When a dirty M8 × 1 inductive switch is taken out for cleaning, it must go back with the same gap to its target. This part carries the switch and makes that possible. Each swivel unit has two, so 3,000 a year.

Zero is the outer face of an aluminium holder, which has a 9.5 mm through seat, 19 mm long, with a 0.2 mm chamfer at its mouth. The switch's sensing face must stand 22.35 mm inside zero, and the switch is fixed in this part with thread locker. A soft-tipped M3 screw presses on this part from the side, 14.5 mm inside zero.

Outside the holder, the housing's face runs 5.75 mm from the axis on one side, and a moving tool plate 6.35 mm on the other. Fitters pull and turn it with oily fingers. It sees no load beyond that.

A shoulder does the remembering. The head stops against the holder's face, so once the switch is fixed in the sleeve, its gap returns every time.

The shank is 9.46 mm, a sliding fit in the 9.5 mm seat. Round an M8 thread that leaves a wall of only 0.73 mm, so I choose stainless 303 over aluminium. The shank is 20.5 mm long. It passes right through the holder and supports the switch to within 2 mm of its sensing face.

The head can hardly be larger than the shank, because the housing is 5.75 mm from the axis. At 10.5 mm it clears by 0.5 mm. It is 10 mm long, enough for two fingers, and a diamond knurl covers 8.6 mm of it for oily hands. The knurl is cut, because rolling would crush the thin wall. The sleeve is turned and tapped from bar, with 0.3 mm chamfers at both ends.

CAD program (FreeCAD, mm):

```python
"""Knurled sleeve. Takes an M8 x 1 switch. Its shoulder, z = 0, keeps the switching gap when it is taken out and put back."""

import FreeCAD as App
import Part
from FreeCAD import Vector
from math import hypot, pi, radians, tan

LEAD_IN = 0.3
SLIP = 0.04
SLEEVE_SEAT_D = 9.5
SWITCH_D = 8
SLEEVE_SHANK_L, SLEEVE_HEAD_D, SLEEVE_HEAD_L, SLEEVE_END_D = 20.5, 10.5, 10, 9.9
KNURL_L, KNURL_PITCH, KNURL_STARTS, KNURL_DEPTH, KNURL_TIP, KNURL_ANGLE = 8.6, 1.5, 20, 0.25, 0.15, 60
KNURL_LEAD = KNURL_PITCH * KNURL_STARTS
AXIS = Vector(0, 0, 1)


def knurl_diamonds():
    """Two staggered columns of what the knurl's crossing grooves leave standing, on +X."""
    sunk = 0.07
    foot_r = SLEEVE_HEAD_D / 2 - KNURL_DEPTH - sunk
    along = (KNURL_PITCH - KNURL_TIP) / 2 + sunk * tan(radians(KNURL_ANGLE / 2))
    across = along * 2 * pi * foot_r / KNURL_LEAD
    rows = range(round(2 * KNURL_L / KNURL_PITCH) + 2)

    height = KNURL_DEPTH + sunk
    inset = height * tan(radians(20))
    top_scale = 1 - inset * hypot(across, along) / (across * along)
    profiles = []
    for x, scale in ((foot_r, 1), (foot_r + height, top_scale)):
        a, b = across * scale, along * scale
        profiles.append(Part.makePolygon([
            Vector(x, a, 0), Vector(x, 0, b), Vector(x, -a, 0), Vector(x, 0, -b), Vector(x, a, 0),
        ]))
    diamond = Part.makeLoft(profiles, True, True)

    columns = Part.makeCompound([
        diamond.rotated(Vector(), AXIS, k % 2 * 180 / KNURL_STARTS).translated(Vector(0, 0, k * KNURL_PITCH / 2))
        for k in rows
    ])
    return columns.common(Part.makeCylinder(SLEEVE_HEAD_D, KNURL_L)).Solids


diamonds = knurl_diamonds()
sleeve = Part.makeCylinder(SLEEVE_END_D / 2, SLEEVE_HEAD_L)
shank = Part.makeCylinder((SLEEVE_SEAT_D - SLIP) / 2, SLEEVE_SHANK_L, Vector(0, 0, -SLEEVE_SHANK_L))
sleeve = sleeve.fuse(shank).removeSplitter()
ends = sorted((e for e in sleeve.Edges if isinstance(e.Curve, Part.Circle)), key=lambda e: e.CenterOfMass.z)
sleeve = sleeve.makeChamfer(LEAD_IN, [ends[0], ends[-1]])
sleeve = sleeve.fuse(Part.makeCylinder(SLEEVE_HEAD_D / 2 - KNURL_DEPTH, KNURL_L)).removeSplitter()
sleeve = sleeve.cut(Part.makeCylinder(SWITCH_D / 2, SLEEVE_SHANK_L + SLEEVE_HEAD_L + 2, Vector(0, 0, -SLEEVE_SHANK_L - 1)))
knurl = [d.rotated(Vector(), AXIS, i * 360 / KNURL_STARTS) for i in range(KNURL_STARTS) for d in diamonds]
sleeve = sleeve.multiFuse(knurl).removeSplitter()

result = sleeve
Part.show(result)
```
